- Valve of a floating coolant nose: shut by a spring, pushed open by a flat 9.5 mm stem in the other half.
- Datum: its front face, flush with the nose's when shut.
- Nose bore: 9.75 for 4.0 back, a 12° lead to 10.4 at 5.5, then 12.7. The step at 5.5 is the stop.
- Seal: 7 × 1.5 O-ring, which must hold for the first 2 mm of travel. As it leaves the bore, pressure behind it must not lift it out.
- Spring: 10.7 ±0.1 outside, 0.9 wire, 26.2 long when shut; far end 34.5 behind the face. 13 to 23 N.
- Travel 14.2 mm. A fixed part stands 31.1 behind the face.
- 6 l/min of water-glycol must pass round the head and out through the spring: at least 44 mm². 60 °C, copper in the loop.
- Worst load: 20.7 bar on the shut head, 155 N outward.
- 50,000 a year.

The coolant comes round the head and must turn inward, so the head stands on three posts above a hollow skirt.

- **Head:** 9.65 across and 3.5 long. The seal's groove, 7.15 at its floor, is centred 1.75 back and squeezes the cord 13%. The seal leaves the plain bore after 2.2 mm.
- **Vents:** three 1 mm holes run from the head's back into the groove and let out pressure trapped under the seal.
- **Windows:** three, 4 mm high, cut with a 10 mm T-slot cutter. The posts between them total about 5 mm²; 155 N gives 30 MPa.
- **Skirt:** 12.62 across and 7.5 long, it guides the poppet in the 12.7 bore. What the windows leave of its front shoulder lands on the nose's step.
- **Inside:** the way is 8 mm at its narrowest, 50 mm², and widens to 9. An 11 mm pocket takes the spring, its floor 8.3 back.

Made of 316 bar: head, skirt and windows are cut first, then the piece is held by its skirt for bore and vents.

CAD program (CadQuery, mm):

```python
"""Poppet."""

import cadquery as cq
from math import copysign, radians, tan

EDGE = 0.2  # edge break
CHAMFER = 0.3  # front edge of the skirt
GROOVE_EDGE = 0.1
DRILL_POINT = 140  # at the end of a blind hole
VALVE_BORE = 9.75
VALVE_LAND, VALVE_GROOVE_W = 0.8, 1.9  # on each side of the seal's groove, and the groove's width
LIP_L = 5.5
POCKET_D, WAY_D = 11, 9  # hold the spring and pass the coolant
POPPET_D, POPPET_GROOVE_D = VALVE_BORE - 0.1, 7.15
HEAD_L = VALVE_GROOVE_W + 2 * VALVE_LAND
POPPET_SKIRT_D, POPPET_SKIRT_L, POPPET_BORE, LEDGE_T = 12.62, 7.5, 8, 0.8
WINDOWS, WINDOW_D, WINDOW_H, WINDOW_CIRCLE = 3, 10, 4, 13.8  # the windows' height sets the pair's Cv
VENT_D, VENT_L, VENT_CIRCLE = 1, 1.1, 6.9  # let pressure out from under the seal, so that it stays in its groove
POPPET_L = LIP_L + POPPET_SKIRT_L
POPPET_SEAT_L = HEAD_L + WINDOW_H + LEDGE_T


def taper(d1, d2, angle):
    """Length of a cone between two diameters."""
    return abs(d1 - d2) / 2 / tan(radians(angle))


def half_section(*corners):
    """Half section of a turned piece, from (diameter, z) corners."""
    return cq.Workplane("XZ").polyline([(d / 2, z) for d, z in corners]).close()


def seal_groove(face_d, floor_d, z, width):
    """What an O-ring groove with broken edges takes out of a shaft or bore."""
    wall_d = face_d + copysign(2 * GROOVE_EDGE, floor_d - face_d)
    return half_section((face_d, z - GROOVE_EDGE), (wall_d, z), (floor_d, z), (floor_d, z + width),
                        (wall_d, z + width), (face_d, z + width + GROOVE_EDGE)).revolve()


point = taper(VENT_D, 0, DRILL_POINT / 2)
poppet = half_section(
    (0, 0), (POPPET_D, 0), (POPPET_D, -LIP_L), (POPPET_SKIRT_D, -LIP_L), (POPPET_SKIRT_D, -POPPET_L),
    (POCKET_D, -POPPET_L), (POCKET_D, -POPPET_SEAT_L), (WAY_D, -POPPET_SEAT_L), (POPPET_BORE, -LIP_L),
    (POPPET_BORE, -HEAD_L), (0, -HEAD_L),
).revolve()
poppet = poppet.faces(">Z").edges().chamfer(GROOVE_EDGE)
poppet = poppet.faces("<Z").edges().chamfer(EDGE)
poppet = poppet.edges(cq.selectors.RadiusNthSelector(-1)).edges(">Z").chamfer(CHAMFER)  # top of the skirt
poppet = poppet.cut(seal_groove(POPPET_D, POPPET_GROOVE_D, VALVE_LAND - HEAD_L, VALVE_GROOVE_W))

windows = (
    cq.Workplane("XY", origin=(0, 0, -HEAD_L))
    .polarArray(WINDOW_CIRCLE / 2, 0, 360, WINDOWS)
    .circle(WINDOW_D / 2)
    .extrude(-WINDOW_H)
)
poppet = poppet.cut(windows)  # the coolant's way

vent = half_section((0, 0), (VENT_D, 0), (VENT_D, VENT_L - point), (0, VENT_L)).revolve().val()
vents = (
    cq.Workplane("XY", origin=(0, 0, -HEAD_L))
    .polarArray(VENT_CIRCLE / 2, 0, 360, WINDOWS)
    .eachpoint(lambda loc: vent.moved(loc))
)
poppet = poppet.cut(vents)

result = poppet
```
